- Ties two leaning struts of a lander's frame together, and carries what hangs on that side.
- Datum: the middle of the side, at the lower deck's top; sizes are (across, up) in mm.
- Struts: axes at (±45, 30), leaning outward by 17.4°, both in this part's middle plane. Each has a 48 mm collar with a 6 mm tab, joined to it by 5.5 mm fillets on both faces and held by three M4 x 12 screws at (±198, 637), (±202, 651) and (±207, 666).
- Payload plate: two M6 screws end in this part at (±66, 386), with up to 250 N downward on each.
- Solar panel's props: M4 screws pass through at (±170, 677).
- Steady of a gas bottle: M4 screws pass through at (±40, 672).
- It must stay between the collars.
- Four a year; mass counts.

All the fixings lie in one upright plane, so a flat plate does the job. It is cut by laser from 6061-T6, and the small holes are drilled and tapped in a jig.

The thickness is 6 mm because the collar and payload screws thread straight into it: that is 1.5 diameters for M4 and one for M6, with no nuts behind. Prop and bottle screws only pass through, in 4.5 mm holes.

The sides run parallel to the struts, 29.6 mm from their axes. That clears the round of the 48 mm collars by 5.6 mm, but the fillets under their tabs, which end 29.4 mm from the axes, by only 0.2 mm: the sides can't move further out. The tab screws are 6.4 mm from the edge. The plate spans from 342 to 712 mm above the deck, so it takes in both the payload screws below and the others above; it widens from 224 to 456 mm.

Two windows with 18 mm corners save over 0.3 kg. Between them stays a web 72 mm wide.

CAD program (CadQuery, mm):

```python
"""Gusset. Drawn as (along the face, height above the ground); the brief's datum, the lower deck's top, is at height 458."""

import math
import cadquery as cq

DECK_SKIN, DECK_CORE = 3, 42
DECK = DECK_CORE + 2 * DECK_SKIN
LOWER_DECK, UPPER_DECK = 410, 1490  # undersides
FLOOR = LOWER_DECK + DECK
CEILING = UPPER_DECK
CLEVIS_PIN = 30
STRUT_FOOT, STRUT_HEAD = 45, 350
STRUT_RISE = CEILING - FLOOR - 2 * CLEVIS_PIN
STRUT_LEAN = math.atan2(STRUT_HEAD - STRUT_FOOT, STRUT_RISE)
COLLAR_AT = 615
COLLAR_SCREWS = ((36, 10), (36, 25), (36, 40))
GUSSET, GUSSET_LOW, GUSSET_HIGH = 6, 800, 1170
HOOP_Z = 1130
HOOP_SCREWS = 40
PROP_Y = 170
PROP_Z = 1135
PLATE_TOP = 988
PLATE_SPACERS = (66, 144)
CLEAR = {4: 4.5}
SIDES = (1, -1)


def pairs(points):
    return [(side * x, y) for x, y in points for side in SIDES]


def collar_point(x, z):
    """A point of the collar, x toward the middle of the face and z along the strut."""
    along = COLLAR_AT + z
    return (
        STRUT_FOOT + along * math.sin(STRUT_LEAN) - x * math.cos(STRUT_LEAN),
        FLOOR + CLEVIS_PIN + along * math.cos(STRUT_LEAN) + x * math.sin(STRUT_LEAN),
    )


GUSSET_HOLES = pairs([collar_point(x, z) for x, z in COLLAR_SCREWS])


def gusset_edge(z):
    return STRUT_FOOT + (z - FLOOR - CLEVIS_PIN) * math.tan(STRUT_LEAN) - 31


window = (
    cq.Workplane("XY")
    .polyline([(36, 890), (82, 890), (136, 1098), (36, 1030)])
    .close()
    .extrude(GUSSET)
    .edges("|Z")
    .fillet(18)
)

gusset = (
    cq.Workplane("XY")
    .polyline(
        [
            (gusset_edge(GUSSET_LOW), GUSSET_LOW),
            (gusset_edge(GUSSET_HIGH), GUSSET_HIGH),
            (-gusset_edge(GUSSET_HIGH), GUSSET_HIGH),
            (-gusset_edge(GUSSET_LOW), GUSSET_LOW),
        ]
    )
    .close()
    .extrude(GUSSET)
    .edges("|Z and <Y")
    .fillet(15)
    .edges("|Z and >Y")
    .fillet(25)
    .cut(window)
    .cut(window.mirror("YZ"))
)

gusset = (
    gusset.faces(">Z")
    .workplane(origin=(0, 0, 0))
    .pushPoints(GUSSET_HOLES)
    .hole(4)
    .pushPoints(pairs([(PROP_Y, PROP_Z), (HOOP_SCREWS, HOOP_Z)]))
    .hole(CLEAR[4])
    .pushPoints(pairs([(PLATE_SPACERS[0], PLATE_TOP - PLATE_SPACERS[1])]))
    .hole(6)
)

result = gusset
```
